Lower half of a drone's slide-in battery case. Datum: front stop, mid-width, on the tunnel's floor rails; y aft, z up.

- Tunnel: x ±18.85, its mouth at y 70.3, to be closed.
- Lid meets at z 8.75.
- Cell: 34 × 62 × 10 mm from y 16.6, on 1 mm foam.
- Charger board: 34 × 13.5 mm from y 1.2, underside z 3.15; 1.6 mm holes at x ±15.2, y 12.8. Forward-facing sockets at x 0 (10 mm wide) and −10.8 (micro-USB) push and pull on it. Its chip at x 11.5, y 6 needs air. Cell tabs cross at z 6.5.
- To hold the pack: a floor channel, x ±6.4, whose front slopes down from y 48.5 to the full depth of 3.65 at y 52.5, with a window at y 63.1 to 67.7, x ±5. A thumb frees it with under 10 N.
- The 54 g pack must stay in at 3 g.
- UL 94 V-0; 200,000 a year.

The flame rating settles the material, ABS V0, moulded with 1.1 mm walls; the flange thins to 1.0 mm, so the grade must be listed V-0 at 1.0 mm. The case leaves 0.3 mm a side in the tunnel, and its chamfered nose leads in.

The latch is a tongue moulded under the closed floor, 12 mm wide and 21.5 mm long. It thins from 1.6 to 1.2 mm to spread the bending. Its barb must rise 1.0 mm to leave the window. That takes 4.5 to 7 N and strains the root by up to 1.2%. The floor, 2.7 mm above the tip, then stops it; this margin needs a test. One slide from the rear forms the gap.

Posts carry the charger board, and two pegs through its holes, with 0.07 mm of play, take the push and pull of the plugs. At its full 13.5 mm the board has only 0.03 mm to the front wall and 0.12 mm to the low wall behind it. A routed edge varies by up to 0.2 mm, so such a board may jam, and the front wall meets a pull before the pegs do. The board's designer is therefore asked to take 0.3 mm off its front edge and 0.2 mm off its rear edge, and to leave its holes and sockets where they are. That gives 0.33 and 0.32 mm, more than the 0.27 mm that edge and play need together. Notches in the front wall open onto the sockets, and four slots lie under the chip. A low wall parts charger and cell and lets the tabs pass over it. A flange near the rear closes the tunnel's mouth beside the latch.

The model, in CadQuery:

```python
"""Battery tray, drawn where it sits in the aircraft: the brief's datum is at y -20.1, z 6.45."""

import math
import cadquery as cq

CORE_DRAFT = 0.7
PLAY = 0.1
SIDE = 20.4
BELLY = 4.8
BOARD_T = 0.8
PACK_HALF = 18.55
PACK_Y = (-20.1, 60.0)
PACK_Z = (6.5, 20.8)
PACK_SEAM = 15.2
PACK_WALL = 1.1
PACK_CAP = (50.4, 51.6)
PACK_LEAD_IN = 1.0
PARTITION = (-5.3, -4.1)
TAB_Z = 13.0
LATCH_HALF, LATCH_Y, LATCH_TOP, LATCH_T = 6.0, (35.5, 57.0), (5.3, 3.8), (1.6, 1.2)  # each at the root and at the tip; a thumb frees the barb with 4.5 to 7 N
BARB_HALF = 4.5
BARB_Y = (43.5, 47.3)
BARB_LOW = 1.8
CHARGER_Y = (-18.9, -5.4)  # the brief's board, which places posts and pegs; its edges are asked to stand 0.3 and 0.2 further in
CHARGER_Z = 9.6
USB_X = -10.8
CHARGER_CHIP = (11.5, -14.0)


def tan(degrees):
    return math.tan(math.radians(degrees))


def pairs(*places):
    """Each place and its mirror image."""
    return [(side * x, y) for x, y in places for side in (1, -1)]


def posts(places, d, root, tip, draft=CORE_DRAFT):
    """Bosses along z: d across at the tip, wider toward the root."""
    height = tip - root
    post = cq.Solid.makeCone(d / 2 + height * tan(draft), d / 2, height)
    return (
        cq.Workplane("XY", origin=(0, 0, root))
        .pushPoints(places)
        .eachpoint(lambda loc: post.moved(loc), True)
    )


def rib(x0, x1, y0, y1, root, tip, draft=CORE_DRAFT):
    """A rib, pad or pocket: the outline is its tip, and it widens toward its root."""
    wider = 2 * abs(tip - root) * tan(draft)
    return (
        cq.Workplane("XY", origin=((x0 + x1) / 2, (y0 + y1) / 2, root))
        .rect(x1 - x0 + wider, y1 - y0 + wider)
        .workplane(offset=tip - root)
        .rect(x1 - x0, y1 - y0)
        .loft(ruled=True)
    )


def across(profile, half):
    """A side view (y, z) drawn across the aircraft."""
    return cq.Workplane("YZ").polyline(profile).close().extrude(half, both=True)


def faceted(solid, facets, wall=0.0):
    """What lies behind all facets (point, outward direction) and their mirror images, a wall's thickness in."""
    for point, normal in facets:
        for side in (1, -1) if normal[0] else (1,):
            n = cq.Vector(side * normal[0], normal[1], normal[2]).normalized()
            origin = cq.Vector(side * point[0], point[1], point[2]) - n * wall
            solid = solid.cut(cq.Workplane(cq.Plane(origin, normal=n)).rect(300, 300).extrude(150))
    return solid


def pack_form(rim, floor, wall=0.0):
    """One half of the case, from its rim to its floor, with a nose that leads in; with a wall, the room in it."""
    side, front, rear, lean = PACK_HALF - 0.1, PACK_Y[0] + 0.1, PACK_Y[1] - 0.1, -tan(0.6)
    walls = [
        ((side, 0, floor), (1, 0, lean)),
        ((0, front, floor), (0, -1, lean)),
        ((0, rear, floor), (0, 1, lean)),
        ((0, 0, floor), (0, 0, -1)),
    ]
    chamfers = [
        ((side - PACK_LEAD_IN, 0, floor), (1, 0, -1)),
        ((0, front + PACK_LEAD_IN, floor), (0, -1, -1)),
        ((0, rear - PACK_LEAD_IN, floor), (0, 1, -1)),
        ((side - PACK_LEAD_IN, front, floor), (1, -1, 2 * lean)),
    ]
    blank = rib(-30, 30, -30, 70, rim + (1 if wall else 0), floor - 1, 0)
    return faceted(blank, walls + chamfers, wall)


def pack_half(rim, floor, wall):
    """With its part of the flange that closes the tunnel, vents for the charger, and its part of the wall between charger and cell."""
    flange = rib(-SIDE + 0.3, SIDE - 0.3, PACK_CAP[0] + 0.1, PACK_CAP[1] - 0.1, rim, BELLY, 0.6)
    flange = flange.cut(rib(-LATCH_HALF - 1.5, LATCH_HALF + 1.5, *PACK_Y, BELLY - 1, floor, 0))
    half = pack_form(rim, floor).union(flange).cut(pack_form(rim, floor, wall))
    for k in (-1, 0, 1, 2):
        x = CHARGER_CHIP[0] + 2.4 * k - 1.2
        half = half.cut(rib(x - 0.6, x + 0.6, CHARGER_CHIP[1] - 3.5, CHARGER_CHIP[1] + 4.5, floor - 1, floor + 2, 0))
    partition = rib(-PACK_HALF + 0.9, PACK_HALF - 0.9, PARTITION[0] + 0.05, PARTITION[1] - 0.05, floor + 0.8, TAB_Z - 0.6, 0.6)
    return half.union(partition)


CHARGER_POSTS, CHARGER_RESTS, PEG_D = pairs((15.2, CHARGER_Y[1] - 1.9)), pairs((15.6, CHARGER_Y[0] + 1.7)), 1.5
SOCKET_HALF = 5.0


def latch_height(y, below=0):
    """The top of the latch's tongue at any y; with below = 1, its underside."""
    f = (y - LATCH_Y[0]) / (LATCH_Y[1] - LATCH_Y[0])
    return sum(share * (top - below * t) for share, top, t in zip((1 - f, f), LATCH_TOP, LATCH_T))


(root, tip), floor = LATCH_Y, PACK_Z[0] + PACK_WALL
part = pack_half(PACK_SEAM, PACK_Z[0], PACK_WALL)

# Openings for the blade socket and the USB socket.
for x, half, low in ((0, SOCKET_HALF + 0.2, 0.2), (USB_X, 4.2, 0.4)):
    part = part.cut(rib(x - half, x + half, PACK_Y[0] - 2, PACK_Y[0] + 1.6, PACK_SEAM + 1, CHARGER_Z + BOARD_T - low))

# latch: a tongue under the closed floor, which is also its stop, with a barb whose ramp leads in and a ribbed thumb pad
tongue = [
    (root - 6, PACK_Z[0]),
    (root - 2, latch_height(root - 2, 1)),
    (tip, latch_height(tip, 1)),
    (tip, LATCH_TOP[1]),
    (root, LATCH_TOP[0]),
    (root, PACK_Z[0] - 0.25),
    (PACK_Y[1] - PACK_LEAD_IN - 0.3, PACK_Z[0]),
]
barb = [
    (BARB_Y[0], latch_height(BARB_Y[0], 1)),
    (BARB_Y[1] - 0.8, BARB_LOW),
    (BARB_Y[1], BARB_LOW),
    (BARB_Y[1], latch_height(BARB_Y[1], 0.5)),
]
part = part.union(across(tongue, LATCH_HALF)).union(across(barb, BARB_HALF))
for k in range(3):
    y = tip - 0.6 - 2 * k
    part = part.union(rib(-BARB_HALF, BARB_HALF, y - 0.4, y + 0.4, latch_height(y, 0.5), latch_height(y, 1) - 0.6))

# posts under the charger board, and two pegs through it that take the plugs' push and pull
part = (
    part.union(posts(CHARGER_POSTS, 2.4, floor, CHARGER_Z))
    .union(posts(CHARGER_RESTS, 1.8, floor, CHARGER_Z))
    .union(posts(CHARGER_POSTS, PEG_D - 0.05, CHARGER_Z, CHARGER_Z + BOARD_T - PLAY))
)

result = part
```
